The air duct in a cell culture incubator hangs on the chamber's back wall and is lifted off by hand for sterilising; two supports per unit, 6,000 a year, carry it. Each starts at a 5 mm hole in the 0.8 mm stainless wall and holds the duct's 0.8 mm front sheet, whose front face lies 43 mm from the wall, by a keyhole with an 11 mm opening and a 6.4 mm slot above it. Duct and the share of a cover that hangs on it weigh 28 N, or 14 N for each support, in air at 37 °C and 95 % humidity that is wiped down with ethanol, and the wall must stay gas-tight.

What is wanted is a fixed hook that a keyhole can drop over, 43 mm out from a thin wall. I turn it from 304, which welds to the stainless wall and stands damp and ethanol.

A 4.9 mm spigot goes through the 5 mm hole and shows 0.7 mm behind for a sealing weld. The 10 mm body gives it a broad shoulder on the thin sheet. The body ends 42 mm out, 0.2 mm short of the duct's sheet, so the pin doesn't hold the duct's rear edges off the wall.

The neck is 6 mm in diameter for the 6.4 mm slot and 1.5 mm long for the 0.8 mm sheet, so the duct slides on freely. The 10 mm head passes the 11 mm opening, and its chamfer helps to find it.

The load gives 14 N × 42.6 mm = 600 N mm. Even if the spigot took all of it, its 11.5 mm³ would see 52 N/mm², about a quarter of yield.

CAD program (CadQuery, mm):

```python
"""Duct pin."""

import cadquery as cq

CH_D = 523
CH_Y = 5
CH_BACK = CH_Y + CH_D
DUCT_Y = 485


def headed_pin(body, neck):
    """A spigot for the weld, a body, a neck that takes the sheet, and a head."""
    z = body + neck
    return [(0, -1.5), (2.45, -1.5), (2.45, 0), (5, 0), (5, body), (3, body), (3, z), (5, z), (5, z + 1.5), (4, z + 2.5), (0, z + 2.5)]


DUCT_PIN = headed_pin(CH_BACK - DUCT_Y - 1, 1.5)

result = (
    cq.Workplane("XZ")
    .polyline(DUCT_PIN)
    .close()
    .revolve(360, (0, 0, 0), (0, 1, 0))
)
```
